Where one wrist housing of the painting robot turns on the next, a ring must hold the bearing in and carry the lip seal.

Datum: the exposed face of the bearing's outer ring, which is 100 mm across outside and begins at 85 mm. It stands 1 mm proud of the fixed housing's mouth. That mouth is 130 mm across, with twelve M4 threads on a 116 mm circle. The seal is 80 × 95 × 8 mm. The turning housing's 80 mm journal runs through the ring. Its body begins 12 mm above the datum at 106 mm diameter and widens to 108 mm, and it is already in place when the screws go in, so they come from the side and run down past it.

The bearing may see 165 N m of tilting moment at peak. The joint is in paint mist and gets wiped down, so it should be smooth outside. 400 a year.

All the surfaces are round, so I turn it from 6061-T6 tube, drill it and paint it. It stands 10 mm above the datum, which leaves 2 mm under the turning housing.

Its flat face presses on the bearing from 88 to 100 mm diameter. A skirt 0.8 mm deep reaches round the proud bearing and centres the ring, yet is made 0.2 mm short of the housing, so the screws clamp the bearing first. They stand 8 mm outside the bearing's edge, though. At 4 kN each they bend the ring's section, of about 1300 mm⁴, with 48 kN × 8 mm / 2π = 61 N m, which would tip the rim down by about 0.5 mm. So the rim lands on the housing and takes part of the force. About 2.5 kN per screw still presses on the bearing, which needs 4 × 165 / (12 × 0.1) = 550 N. Liquid gasket under the ring keeps the grease in and the paint out. The seal sits flush in a 95 mm bore on a floor 2 mm thick.

Outside it runs from 129 down to 106 mm, so the two housings join without a ledge. The screw heads sit in 8 mm counterbores; on the 116 mm circle a 7 mm head just passes the 108 mm housing, with 0.5 mm to spare. The counterbores open to the outside, so twelve small pockets have to be wiped out. At 165 N m the most loaded screw carries about 4 × 165 / (12 × 0.116) = 474 N, little for an M4.

CAD program (build123d, mm):

```python
"""Seal ring. Its z = 0 is the datum, but BEND_BEARING_Z, BEND_SEAT, ROLL_MOUTH_Z and KNEE_ROWS (the turning housing) count from 42 mm below it."""

import math
from typing import NamedTuple
from build123d import *

class Screws(NamedTuple):
    """Screws on one joint face. grip: from that face up to their heads, or to the tops of countersunk ones. washer: its bore, outside and thickness."""

    d: int
    length: int
    grip: float
    spots: list
    washer: tuple = ()
    countersunk: bool = False

    @property
    def seat(self):
        return self.grip - self.washer[2] if self.washer else self.grip

    @property
    def counterbore(self):
        return self.washer[1] + 1 if self.washer else COUNTERBORE[self.d]


def polar(radius, angle):
    return radius * math.cos(math.radians(angle)), radius * math.sin(math.radians(angle))


def circle_of(count, diameter, start=0.0):
    return [polar(diameter / 2, start + 360 * k / count) for k in range(count)]


CLEARANCE = {3: 3.4, 4: 4.5, 5: 5.5, 6: 6.6, 8: 9, 10: 11, 12: 13.5, 16: 17.5, 20: 22}
COUNTERBORE = {3: 6, 4: 8, 5: 9.5, 6: 13, 8: 16, 10: 18, 12: 20, 16: 26, 20: 40}
LEAD_IN = 0.5
BEND_BEARING, BEND_BEARING_Z, BEND_SEAL = (70, 100, 13), 29, (80, 95, 8)
BEND_SEAT = BEND_BEARING_Z + BEND_BEARING[2]
ROLL_MOUTH_Z = BEND_SEAT - 1
SEAL_RING_D, SEAL_RING_BORE, SEAL_RING_T = 129, 88, 10
BEND_OUTER_SCREWS = Screws(4, 12, 4, circle_of(12, 116, 15))
KNEE_ROWS = [(54, 106), (74, 108), (100, 105)]  # z, diameter


def outline(points, plane=Plane.XY, corner=0.0):
    with BuildSketch(plane) as sketch:
        Polygon(*points, align=None)
        if corner:
            fillet(sketch.vertices(), corner)
    return sketch.sketch


def disc(diameter, plane=Plane.XY, spots=((0, 0),)):
    with BuildSketch(plane) as sketch:
        with Locations(*spots):
            Circle(diameter / 2)
    return sketch.sketch


def level(z):
    return Plane.XY.offset(z)


def turned(profile, plane=Plane.XY, mode=Mode.ADD):
    """Revolves a profile of (diameter, z) about the plane's normal."""
    half = outline([(d / 2, z) for d, z in profile], Plane(plane.location * Plane.XZ.location))
    revolve(half, Axis(plane.origin, plane.z_dir), mode=mode)


def holes(face, spots, diameter, depth):
    extrude(disc(diameter, face, spots), -depth, mode=Mode.SUBTRACT)


def drilled(screws, face=Plane.XY, sink=0.0):
    """Clearance holes above a joint face, counterbored if sink is given."""
    seat = face.offset(screws.seat)
    holes(seat, screws.spots, CLEARANCE[screws.d], screws.seat)
    if sink:
        holes(seat.offset(sink), screws.spots, screws.counterbore, sink)


def clamp_ring_profile(bearing, seal, bore, top, *outside):
    """Clamps a bearing's outer ring, is centred on it by a skirt made 0.2 short of the housing, and carries the seal."""
    floor = top - seal[2]
    return [(bore, 0), (bearing[1], 0), (bearing[1], -0.8), (outside[0][0], -0.8), *outside, (seal[1] + 1, top), (seal[1], top - LEAD_IN), (seal[1], floor), (bore, floor)]


SEAL_RING = clamp_ring_profile(BEND_BEARING, BEND_SEAL, SEAL_RING_BORE, SEAL_RING_T, (SEAL_RING_D, 1), (SEAL_RING_D - 3, 7), (KNEE_ROWS[0][1], SEAL_RING_T))

with BuildPart() as seal_ring:
    turned(SEAL_RING)
    drilled(BEND_OUTER_SCREWS, level(ROLL_MOUTH_Z - BEND_SEAT), SEAL_RING_T)

result = seal_ring.part
```
